- Holds the front glass of an underwater lamp and can be unscrewed to change it.
- Datum: a flat shoulder on the lamp's body, 76 mm outside; forward is positive.
- The body has a male thread M70 × 1.5 from +3 to +13.
- The glass is 63 mm across and 17 mm thick, from +14.5 to +31.5. A soft ring of 53 × 63 × 1 mm lies on its front and should be squeezed by 0.2 mm.
- Light leaves through a 46 mm window behind the glass and spreads widely.
- The sea, up to 50 bar, presses the glass inward. At the surface only this part keeps it in place.
- The glass must not be stressed by hard tightening.
- 40 a year.

Toughened glass dislikes a screw pressing on it, so the bezel stops on the shoulder instead. Its inner lip then lies at +32.3, which leaves 0.8 mm for the 1 mm soft ring however hard it is tightened.

It is turned from 6061 tube. Thread and glass seat are cut in one chucking, so the lip lies square to the glass. The thread is 14 mm long, with a relief behind it, and the seat has 0.2 mm a side round the glass.

The lip's opening is 54 mm. It holds the glass by 4.5 mm all round and clears the 46 mm window. From there it flares to 68 mm at the front, to let the beam spread.

Wet hands can't grip a smooth ring, so four blind holes, 4 mm wide and 3 mm deep, take a hook spanner.

CAD program (OpenSCAD, mm):

```openscad
// Lamp bezel. Stops on the body's shoulder, and holds the glass by a rubber cushion.

$fn = 192;

LAMP_D = 80;
LAMP_L = 92;
LAMP_THREAD = 70;
BEZEL_Z = 54;
GLASS_D = 63;
GLASS_T = 17;
GLASS_Z = 68.5;
CUSHION_T = 1;
BEZEL_PINS = [4, 3, 21];  // holes for a hook spanner: diameter, depth, place

eps = 0.01;

// Half section of a round piece, as [diameter, z], turned about z.
module revolved(points) {
    rotate_extrude()
        polygon([for (p = points) [p[0] / 2, p[1]]]);
}

// On a cylinder about z, pointing outward.
module radial(diameter, angle, z) {
    rotate([0, 0, angle])
        translate([diameter / 2, 0, z])
            rotate([0, 90, 0])
                children();
}

BEZEL_THREAD_L = 14;
BEZEL_ANGLES = [45, 135, 225, 315];
RIM_R = 3;  // rounding of the front edge

length = LAMP_L - BEZEL_Z;
lip = GLASS_Z + GLASS_T + 0.8 * CUSHION_T - BEZEL_Z;
skirt = LAMP_D - 4;

module bezel() {
    difference() {
        revolved([
            [LAMP_THREAD + 1.6, 0],
            [skirt - 1.6, 0],
            [skirt, 0.8],
            [skirt, 10],
            [LAMP_D - 2, 10],
            [LAMP_D, 11],
            for (a = [0 : 5.625 : 90])
                [LAMP_D - 2 * RIM_R * (1 - cos(a)), length - RIM_R * (1 - sin(a))],
            [68, length],
            [54, lip + 1.5],
            [54, lip],
            [GLASS_D + 0.4, lip],
            [GLASS_D + 0.4, BEZEL_THREAD_L + 3],
            [LAMP_THREAD + 0.4, BEZEL_THREAD_L + 3],
            [LAMP_THREAD + 0.4, BEZEL_THREAD_L],
            [LAMP_THREAD, BEZEL_THREAD_L],
            [LAMP_THREAD, 0.8]
        ]);

        for (a = BEZEL_ANGLES)
            radial(LAMP_D, a, BEZEL_PINS[2])
                translate([0, 0, -BEZEL_PINS[1]])
                    cylinder(d = BEZEL_PINS[0], h = BEZEL_PINS[1] + eps);
    }
}

bezel();
```
